Design the pinion that drives a servo's output wheel: 39 teeth of module 0.4, shift -0.5, on 11 mm centres, with up to 0.56 N m on the pinion at stall and a ratio of 2.44:1. It turns freely on a greased, hardened 2 mm pin and carries a steel wheel, 2 mm thick with a 5.0 mm H6 bore. Measured down the pin from the cover's thrust face, that wheel lies at 0.2 to 2.2 mm, the output wheel at 2.7 to 6.7, another gear on the same pin begins at 5.55, and a large wheel sweeps past at 6.0; yearly need, 20,000.

The ratio calls for 16 teeth. They carry 560 / 3.2 = 175 N, so the pinion is 16MnCr5, turned, reamed and hobbed, then case-hardened. A shift of +0.5 thickens the tooth roots and brings the root circle to 5.8 mm, which leaves a shoulder above a 5.025 mm shank for the wheel to seat against.

The shank is ground after hardening, since the press of 0.025 mm has to carry the whole torque. It is 2.15 mm long, so it stands 0.15 proud of the wheel, and only this small ring rubs on the cover.

The teeth are 3.3 mm long and end 5.5 mm down the pin, just short of the next gear and half a millimetre above the sweeping wheel. That puts 2.8 mm in mesh. Their free ends are chamfered, so that the gear slides into mesh when it is dropped on. The bore is 2.02 mm, for 0.02 of play on the pin before the wheel is pressed on. The press closes it by up to 0.009 under the wheel, so 0.011 is left there to run in.

The model, in FreeCAD:

```python
"""Third pinion. The shank's end is z = 0, 0.05 down the pin from the cover's thrust face, and +Z points down the pin.

The constants that end in _Z are heights in the servo, counted upward.
"""

import FreeCAD as App
import Part
from FreeCAD import Vector
from math import acos, cos, pi, radians, sin, tan

DECK_Z = 18.4
STAGE_4 = (0.4, 16, 39, 0.5, 0.02)
PRESSURE_ANGLE = 20


def pinion_of(stage):
    return stage[0], stage[1], stage[3], 0


def tip_d(gear):
    module, count, shift, _ = gear
    return module * (count + 2 + 2 * shift)


PIN_D = 2
PIN_PLAY = 0.02
GEAR_BORE = PIN_D + PIN_PLAY
EDGE_BREAK = 0.1
SHANK_FILLET = 0.2
THRUST = 0.15
TOOTH_LEAD = 0.15
FILM = 0.05
FACE_GAP = 0.5
THRUST_PAD_Z = DECK_Z + 0.1
WHEEL_1_FACE = 1.1
WHEEL_2_FACE = 1.2
WHEEL_3_FACE, WHEEL_3_BORE, WHEEL_3_Z = 2, 5, 25.3
PRESS = 0.025
SHANK_3_D = WHEEL_3_BORE + PRESS
WHEEL_1_Z = THRUST_PAD_Z + FILM + THRUST
WHEEL_2_Z = WHEEL_1_Z + WHEEL_1_FACE + FACE_GAP
PINION_3_Z = WHEEL_2_Z + WHEEL_2_FACE + FACE_GAP
PINION_3_FACE = WHEEL_3_Z - PINION_3_Z


def polar(r, angle):
    return Vector(r * cos(angle), r * sin(angle), 0)


def teeth(gear):
    """The outline of an involute spur gear with rounded roots, with a tooth on +X."""
    module, count, shift, thinning = gear
    angle = radians(PRESSURE_ANGLE)
    base, tip = module * count / 2 * cos(angle), tip_d(gear) / 2
    root = tip - 2.25 * module
    half = (pi / 2 + 2 * shift * tan(angle) - thinning / module) / count + tan(angle) - angle
    start = max(root + 0.25 * module, base)
    radii = [start + (tip - start) * (k / 4) ** 1.5 for k in range(5)]
    flank = [(r, half - tan(acos(min(base / r, 1))) + acos(min(base / r, 1))) for r in radii]
    foot, land, step = flank[0][1], flank[-1][1], 2 * pi / count
    tooth = []
    for part in (flank[:3], flank[2:]):
        tooth.append(Part.Arc(*[polar(r, -a) for r, a in part]).toShape())
    tooth.append(Part.Arc(polar(tip, -land), polar(tip, 0), polar(tip, land)).toShape())
    for part in (flank[:1:-1], flank[2::-1]):
        tooth.append(Part.Arc(*[polar(r, a) for r, a in part]).toShape())
    tooth.append(Part.Arc(polar(start, foot), polar(root, step / 2), polar(start, step - foot)).toShape())
    edges = [edge.rotated(Vector(0, 0, 0), Vector(0, 0, 1), k * 360 / count) for k in range(count) for edge in tooth]
    return Part.Face(Part.Wire(edges))


def tooth_leads(gear, z):
    """The ring that chamfers the ends of the teeth at z, where they slide into mesh."""
    tip_r = tip_d(gear) / 2
    section = Part.Face(Part.makePolygon([
        Vector(tip_r - TOOTH_LEAD - 1, 0, z + 1),
        Vector(tip_r + 1, 0, z + 1),
        Vector(tip_r + 1, 0, z - TOOTH_LEAD - 1),
        Vector(tip_r - TOOTH_LEAD - 1, 0, z + 1),
    ]))
    # The seam lies in a gap between teeth, so that it splits no chamfer
    section.rotate(Vector(0, 0, 0), Vector(0, 0, 1), 180 / gear[1])
    return section.revolve(Vector(0, 0, 0), Vector(0, 0, 1), 360)


gear = pinion_of(STAGE_4)
face = PINION_3_FACE
shank_d = SHANK_3_D
seat_l = WHEEL_3_FACE

shank_l, shank_r, bore_r, tip_r = seat_l + THRUST, shank_d / 2, GEAR_BORE / 2, tip_d(gear) / 2 + 0.1

fillet_start = Vector(shank_r, 0, shank_l - SHANK_FILLET)
fillet_mid = Vector(shank_r + SHANK_FILLET * (1 - cos(pi / 4)), 0, shank_l - SHANK_FILLET * (1 - sin(pi / 4)))
fillet_end = Vector(shank_r + SHANK_FILLET, 0, shank_l)
outline = Part.makePolygon([
    fillet_end,
    Vector(tip_r, 0, shank_l),
    Vector(tip_r, 0, shank_l + face),
    Vector(bore_r + EDGE_BREAK, 0, shank_l + face),
    Vector(bore_r, 0, shank_l + face - EDGE_BREAK),
    Vector(bore_r, 0, EDGE_BREAK),
    Vector(bore_r + EDGE_BREAK, 0, 0),
    Vector(shank_r - THRUST, 0, 0),
    Vector(shank_r, 0, THRUST),
    fillet_start,
])
fillet = Part.Arc(fillet_start, fillet_mid, fillet_end).toShape()
section = Part.Face(Part.Wire(outline.Edges + [fillet]))

pinion = section.revolve(Vector(0, 0, 0), Vector(0, 0, 1), 360)
pinion = pinion.common(teeth(gear).extrude(Vector(0, 0, shank_l + face)))
pinion = pinion.cut(tooth_leads(gear, shank_l + face))

result = pinion
Part.show(result)
```
